- Guides two flat motor cables from a coil round a robot's wrist axis down into the hollow pivot on that axis.
- Each cable is 2 mm thick and 11 mm wide. In the coil they lie on edge, side by side, and wind round this part at a radius of 19 mm or more.
- The wrist turns 140 degrees each way, and the cables tighten and loosen with it.
- The pivot is steel, with a 20 mm bore 23 mm long. Datum: its outer face.
- A fixed cover lies 15 mm beyond that face.
- The cables come with their plugs on. The larger plug measures 14 × 9 mm and has to pass through.
- One per robot, 1,500 a year, dry, no access in service.

The cables rub here at every wrist move, so the surface must be smooth and slippery: acetal. At 1,500 a year it is turned from rod and milled, with no mould to pay for.

The 18 mm bore passes the larger plug, whose diagonal is √(14² + 9²) = 16.6 mm. The stem is 20.1 mm across and 19 mm long, and presses into the steel bore without screws.

The head is 36 mm across, so the coil can close to its 19 mm radius round it. It stands 14 mm high, 1 mm below the cover. A curved slot, 4 mm wide for both cables together, leads from the bore out through the head's rim. It follows a 12 mm radius, which leads the cables from coil to bore on edge; there each is folded over once, at 45 degrees, to run down the pivot. Left plain, the slot would have two sharp upright edges that the cables press on: 56 degrees where its inner wall meets the bore, and 29 degrees where its outer wall meets the rim. They would wear into the cables, so both are milled to a 1 mm radius. Its floor is 1 mm above the pivot's face, which leaves 13 mm of depth for the 11 mm width. Tumbling takes off the burrs.

CAD program (build123d, mm):

```python
"""Lead bush."""

import math
from typing import NamedTuple
from build123d import *

class Turned(NamedTuple):
    """A round piece along z from start: each step, outside or inside, is (diameter, where it ends)."""

    start: float
    outside: list
    inside: list = []
    edge: float = 0.5
    cone: tuple = ()  # (diameter, z) where the lead-in for a lip seal begins
    mouth: float = 0  # chamfer at the bore's far end, where it is wider than edge


Z = (0, 0, 1)
SLIP = 0.04
PUSH = 0.003
SEAL_CONE, CONE_TIP = 25, {45: 41.5, 55: 51}  # DIN 3760: angle and small end of the cone on a shaft that enters a lip seal
WRIST_SEAL = (45, 55, 4)
FLAT_LEAD = 2
TRUNNION = Turned(-4, [(24 - SLIP, 0), (45 - PUSH, 16), (49, 19)], [(20, 19)], cone=(CONE_TIP[WRIST_SEAL[0]], 0))
LEAD_BUSH = Turned(-19, [(TRUNNION.inside[0][0] + 0.1, 0), (36, 14)], [(18, 14)], 0.3)
LEAD_SLOT = (-9, 0, 12)
LEAD_SLOT_FLOOR = 1
LEAD_SLOT_EDGE = 1  # radius on the slot's two sharp upright edges, which the leads press on


def spin(points, place=Location(), mode=Mode.ADD):
    """Revolves a closed run of (diameter, z) about the z axis of place."""
    with BuildSketch(Plane(place * Plane.XZ.location)) as half:
        Polygon(*[(d / 2, z) for d, z in points], align=None)
    revolve(half.sketch, Axis(place), mode=mode)


def contour(piece, inside=False):
    """(diameter, z) along a turned piece, with a lead-in at every outer corner."""
    steps, sign, edge = piece.inside if inside else piece.outside, 1 if inside else -1, piece.edge

    def lead_in(d, z, way):
        if not inside and piece.cone[1:] == (z,):
            return [piece.cone, (d, z + way * (d - piece.cone[0]) / 2 / math.tan(math.radians(SEAL_CONE)))]
        size = max(edge, piece.mouth) if inside and z == steps[-1][1] else edge
        return [(d + 2 * sign * size, z), (d, z + way * size)]

    points, z = [], piece.start
    for k, (d, end) in enumerate(steps):
        before, after = (not 0 <= n < len(steps) or sign * (steps[n][0] - d) > 2 * edge for n in (k - 1, k + 1))
        points += lead_in(d, z, 1) if before else [(d, z)]
        points += lead_in(d, end, -1)[::-1] if after else [(d, end)]
        z = end
    return points


def turn(piece):
    spin(contour(piece) + (contour(piece, True) or [(0, piece.start), (0, piece.outside[-1][1])])[::-1])


def crossing(wall, face):
    """Where a circle of radius wall about the slot's centre crosses one of radius face about the bush's axis."""
    x = (face**2 + LEAD_SLOT[0] ** 2 - wall**2) / 2 / LEAD_SLOT[0]
    return x, math.sqrt(face**2 - x**2)


def round_edge(wall, face, r):
    """Sketches what a radius takes off the upright edge between a wall of the slot and the bore or the rim; r is negative at the bore, where the wall bulges."""
    (x, y), centre = crossing(wall + r, face - r), LEAD_SLOT[0]
    past_face, past_wall = (face + r) / (face - r), (wall - r) / (wall + r)
    Polygon((x, y), (x * past_face, y * past_face), crossing(wall - r, face + r), (centre + (x - centre) * past_wall, y * past_wall), align=None)
    with Locations((x, y)):
        Circle(abs(r) + 0.001, mode=Mode.SUBTRACT)  # a hair over, so that the cut crosses both faces cleanly


with BuildPart() as bush:
    turn(LEAD_BUSH)
    with BuildSketch(Plane.XY.offset(LEAD_SLOT_FLOOR)):
        with BuildLine(mode=Mode.PRIVATE):
            arc = CenterArc(LEAD_SLOT[:2], LEAD_SLOT[2], 0, 180)
        SlotArc(arc, 2 * FLAT_LEAD)
    extrude(amount=LEAD_BUSH.outside[-1][1], dir=Z, mode=Mode.SUBTRACT)
    with BuildSketch(Plane.XY.offset(LEAD_SLOT_FLOOR)):
        round_edge(LEAD_SLOT[2] - FLAT_LEAD, LEAD_BUSH.inside[0][0] / 2, -LEAD_SLOT_EDGE)
        round_edge(LEAD_SLOT[2] + FLAT_LEAD, LEAD_BUSH.outside[-1][0] / 2, LEAD_SLOT_EDGE)
    extrude(amount=LEAD_BUSH.outside[-1][1], dir=Z, mode=Mode.SUBTRACT)

result = bush.part
```
